Background: a robot charges through two copper plates on its front, at 48 V and 15 A. This part carries the plates on an earthed steel bracket and keeps them apart from it and from each other. 300 a year.

Datum: the bracket's front face, on the centre between the plates; x across, y up, z forward.
- Plates: 43 × 95 × 12.7 mm, centres at x = ±30.5, front faces at z = 27.
- Copper conductors pass from each plate to the rear at x = ±30.5, y = ±25; shanks 10.05 mm in diameter, to be held firmly. The bracket has 28 mm holes round them.
- Bracket threads: M3 at x = ±7, y = ±21, and M5 at the centre.
- The dock's contacts press each plate with 50 N.
- Window in the cover in front: 111 × 101 mm, its centre at y = 1.5; just below it the cover's back is at z = 29.
- Dusty indoor air; the plates may get warm.

The block must insulate, stay stiff when warm and hold pressed-in copper. Phenolic laminate does all three, and at 300 a year it is milled from plate with no tool to pay off.

The base is 108 × 100 mm, so it nearly fills the window and reaches beyond the plates. Its lowest 1 mm lies behind the cover, which the rib clears by 2 mm. Its 14.3 mm thickness puts their faces at z = 27 and backs them fully against the dock's push. Four 10 mm holes grip the 10.05 mm shanks.

Between the plates a 10 mm wide rib rises flush with their faces. It fills most of the 18 mm gap and lengthens the path that dust could bridge.

The screws are at the bracket's potential, so their heads must keep away from copper. The M3 heads sit in counterbores with floors at z = 4.5, which leaves 6.8 mm to the plates' backs. The M5 head sits in a 14 mm gap cut through the rib, on a floor at 19.5, sunk below the front, with about 4.7 mm of air to either plate.

The part in OpenSCAD (millimetres):

```openscad
// Contact insulator.

$fn = 96;
eps = 0.01;

CAMERA_X = -395;
CLEAR_3 = 3.4;
CLEAR_5 = 5.5;
MAST_X = CAMERA_X + 25;
CONTACT_X = -397;
CONTACT = [43, 95, 12.7];
CONTACT_Y = 30.5;
CONTACT_STUDS = 50;
PILLAR_D = 10;
INSULATOR = [108, 100, MAST_X - CONTACT_X - CONTACT[2]];
INSULATOR_RIB = 10;
INSULATOR_SCREWS = [for (a = [-1, 1], b = [-1, 1]) [a * 7, b * 21]];
INSULATOR_SINKS = [[6.5, 4.5], [14, 19.5]];  // diameter and floor of the small counterbores and of the middle one: the small heads lie 6.8 from the plates
SIDES = [-1, 1];

STUDS = [for (a = SIDES, b = SIDES) [a * CONTACT_Y, b * CONTACT_STUDS / 2]];

height = MAST_X - CONTACT_X;

module footed_box(size) {
    translate([-size[0] / 2, -size[1] / 2, 0])
        cube(size);
}

// Holes from the floor up through the top.
module holes(points, d, floor = -eps) {
    for (p = points)
        translate([p[0], p[1], floor])
            cylinder(d = d, h = height - floor + eps);
}

module screw_holes(points, clear, sink) {
    holes(points, clear);
    holes(points, sink[0], sink[1]);
}

difference() {
    union() {
        footed_box(INSULATOR);
        footed_box([INSULATOR_RIB, INSULATOR[1], height]);
    }
    screw_holes(INSULATOR_SCREWS, CLEAR_3, INSULATOR_SINKS[0]);
    screw_holes([[0, 0]], CLEAR_5, INSULATOR_SINKS[1]);
    holes(STUDS, PILLAR_D);
}
```
